In a pneumatic actuator, a toothed rack is pushed away from its pinion with up to 400 N, and this part takes that force to the wall of an aluminium cylinder while sliding 15.7 mm back and forth on grease, from -20 to 80 °C. Measured from the bore axis, the wall is at a radius of 26 mm and the rack has a flat seat at 22.5 mm, at the bottom of a pocket 17.2 mm long and 14.4 mm wide; in the seat are six holes of 3.5 mm, 7 mm deep, three along the bore at 5.4 mm and two across at 8 mm. Two are used in each actuator, 40,000 a year, and they must stay in place by themselves once inside the bore.

This is a small sliding block under light load, so I mould it in POM, which runs on grease against the aluminium bore. At 16 x 14 mm it nearly fills the pocket, and the pressure is 400 / (16 x 14) = 1.8 MPa.

The running face is a cylinder of 25.9 mm radius about the bore axis. That leaves 0.1 mm to the wall and spreads the load across the width. The pad is 3.4 mm thick in the middle.

Two tapered pegs, 3.2 mm at the root and 3 mm long, drop into the middle pair of holes with 0.3 mm of play. They locate the pad and carry it along the bore, for they have 0.15 mm of play a side and the pocket's ends stand 0.6 mm off. Even at a friction of 0.2 the drag is 0.2 x 400 = 80 N, which is 5 MPa of shear over two pegs of 8 mm² each, and POM bears that easily. With 0.1 mm between crown and wall, it cannot climb off 3 mm pegs, so it needs no clip or glue. The sides have 2 degrees of draft.

The model, in CadQuery:

```python
"""Rack pad. It lies on z = 0, the rack's seat, with its pegs down; its crown runs in the bore, whose axis lies along x at z = -22.5."""

from math import radians, tan
import cadquery as cq

bore_d = 52
core_draft = 4
core_r = 0.8
pad_l = 16
pad_w = 14
pad_y = -22.5
peg_pitch = (5.4, 8)
peg_d = 3.5
peg_l = 3
pad_draft, pad_gap, peg_play = 2, 0.1, 0.3                            # the bore keeps the pad on its pegs


def slope(angle):
    return tan(radians(angle))


crown, peg_r = bore_d / 2 - pad_gap, (peg_d - peg_play) / 2
outline = cq.Sketch().rect(pad_l, pad_w).vertices().fillet(2 * core_r)
bore = cq.Workplane("YZ", origin=(0, 0, pad_y)).circle(crown).extrude(pad_l, both=True)
peg = cq.Solid.makeCone(
    peg_r, peg_r - peg_l * slope(core_draft), peg_l, dir=cq.Vector(0, 0, -1)
)
pegs = cq.Workplane("XY").rarray(*peg_pitch, 1, 2).eachpoint(lambda loc: peg.moved(loc))

pad = (
    cq.Workplane("XY")
    .placeSketch(outline)
    .extrude(crown + pad_y + 1, taper=pad_draft)
    .intersect(bore)
    .union(pegs)
)

result = pad
```
